Behind the brush roller of a robot vacuum cleaner we want something that stops the dirt the roller throws past the suction mouth. The datum is the row of four screw posts, 5.4 mm thick, at 22 and 66 mm to either side of the middle. The part is clamped there in a gap of 1.1 mm, whose upper face is about 10.8 mm above the floor. The mouth is 138 mm long, and its rear edge is 5 mm ahead of the posts. The roller's axis lies 23 mm ahead of the posts and 7.8 mm above the clamp's upper face; its bristles reach 19.5 mm from the axis. The robot also crosses rug edges of 5 mm. Hard floors mustn't be scratched. 200,000 a year.

It has to nearly touch the floor and still let a 5 mm rug edge pass, so it must fold. TPE does that without marking the floor, and it moulds in one shot.

The lip is about 1 mm thick and 9 mm long. It leans forward and down, and ends within 0.2 mm of a hard floor, so it stops grit without being pressed on it. The tip stays about 1.5 mm clear of the bristles. At the foot's front edge that gap shrinks to nothing, so the bristles may brush it there and wear it. With the step behind it straight below that edge, the lip would be only 0.43 mm thick where it leaves the foot, just where it folds and wears, and would tear there first. So the step lies 0.6 mm further back, 4.6 mm ahead of the posts, which makes this neck 1 mm thick. The mouth's rear edge, 5 mm ahead of the posts, is only 0.6 mm from the bristles and would cut 0.4 mm into the neck. The mouth's designer is therefore asked to move that edge back 0.6 mm, to 4.4 mm ahead of the posts, where it clears the neck by 0.2 mm; without that, this part doesn't fit.

The foot is a flat strip 1.2 mm thick, 0.1 mm more than the clamp gap, so that it is squeezed, and 136.8 mm long to fit the mouth. At the two middle posts it widens into tabs 9 mm wide. Holes of 5.6 mm there, and notches at the outer posts, fit round the posts, so the strip is located before it is clamped and can't be pulled out forward.

CAD program (FreeCAD, mm):

```python
"""Scraper, upside down: z runs down to the floor, and -x is forward.
The posts stand at x = 63.5, with y = 0 in the middle of their row; the clamp gap's upper face is at z = 67.3."""

import FreeCAD as App
import Part
from FreeCAD import Vector

MOUTH_Y = 69
GUARD_SCREW_X = 63.5
GUARD_SCREW_PITCH = 44
STRIP_Z = 67.3

GUARD_SCREWS = [(GUARD_SCREW_X, (k - 1.5) * GUARD_SCREW_PITCH) for k in range(4)]


def peg(at, d, z0, z1):
    return Part.makeCylinder(d / 2, z1 - z0, Vector(*at, z0))


def brick(x0, x1, y0, y1, z0, z1):
    return Part.makeBox(x1 - x0, y1 - y0, z1 - z0, Vector(x0, y0, z0))


def bar(points, y0, y1):
    wire = Part.makePolygon([Vector(x, y0, z) for x, z in points + points[:1]])
    return Part.Face(wire).extrude(Vector(0, y1 - y0, 0))


# The step at x = 58.9 keeps the lip's neck 1 thick; it needs the mouth's rear edge at x = 59.1.
SCRAPER = [(63, STRIP_Z), (63, STRIP_Z + 1.2), (58.9, STRIP_Z + 1.2), (58, 70.9), (52.2, 78), (51.5, 77.4), (57.1, 70.4), (58.3, STRIP_Z)]

scraper = bar(SCRAPER, 0.6 - MOUTH_Y, MOUTH_Y - 0.6)
scraper = scraper.multiFuse([brick(62, 68.2, y - 4.5, y + 4.5, STRIP_Z, STRIP_Z + 1.2) for _, y in GUARD_SCREWS[1:3]]).removeSplitter()
scraper = scraper.cut([peg(at, 5.6, 60, 69) for at in GUARD_SCREWS]).removeSplitter()

result = scraper
Part.show(result)
```
